A lamp's steel brace ends in an open tube end right where people put their hands to adjust the reach. Close it neatly and for good. The tube is 12.7 mm outside and 9.5 mm in the bore, cut square. Taking that cut end as zero, a lock body stands in front of part of it from 4.2 mm outward, and the plug must stay clear of it. Inside the tube there are 70 mm of straight, empty bore. The joint carries no load beyond knocks and handling, but it goes through the powder-coating oven with the frame. Dry rooms. We need 300 a year.

Something pushed in could work loose or suffer in the oven, so I make a mild steel plug and silver braze it.

A spigot 9.3 mm across leaves 0.1 mm all round for the braze to run into. It is 6 mm long, enough to hold the plug straight while it is heated, and a 0.3 mm chamfer leads it in.

The head is 12.7 mm across, the same as the tube, so the joint disappears under the coating. It has a 0.8 mm straight rim and a 0.7 mm dome. At 1.5 mm in all it stays 2.7 mm clear of the lock body, and tumbling takes the sharpness off its rim. The shape is round throughout, so it is turned: spigot first, then the dome.

The part in CadQuery (millimetres):

```python
"""Brace plug."""

import math

import cadquery as cq

INCH = 25.4
EDGE = 0.3  # broken edges of turned pieces
WELD_GAP = 0.1
TUBE_D = INCH / 2
BRACE_WALL = 1.6
BRACE_BORE = TUBE_D - 2 * BRACE_WALL
PLUG_DOME, PLUG_RIM = 0.7, 0.8
PLUG_D, PLUG_L = BRACE_BORE - 2 * WELD_GAP, 6

# sphere of the dome, and half the angle from its top to the rim
dome_r = ((TUBE_D / 2) ** 2 + PLUG_DOME ** 2) / (2 * PLUG_DOME)
half = math.asin(TUBE_D / 2 / dome_r) / 2
dome_mid = (dome_r * math.sin(half), PLUG_RIM + PLUG_DOME - dome_r * (1 - math.cos(half)))

result = (
    cq.Workplane("XZ")
    .polyline([(0, PLUG_RIM + PLUG_DOME), (0, -PLUG_L), (PLUG_D / 2 - EDGE, -PLUG_L), (PLUG_D / 2, EDGE - PLUG_L),
               (PLUG_D / 2, 0), (TUBE_D / 2, 0), (TUBE_D / 2, PLUG_RIM)])
    .threePointArc(dome_mid, (0, PLUG_RIM + PLUG_DOME))
    .close()
    .revolve(360, (0, 0, 0), (0, 1, 0))
)
```
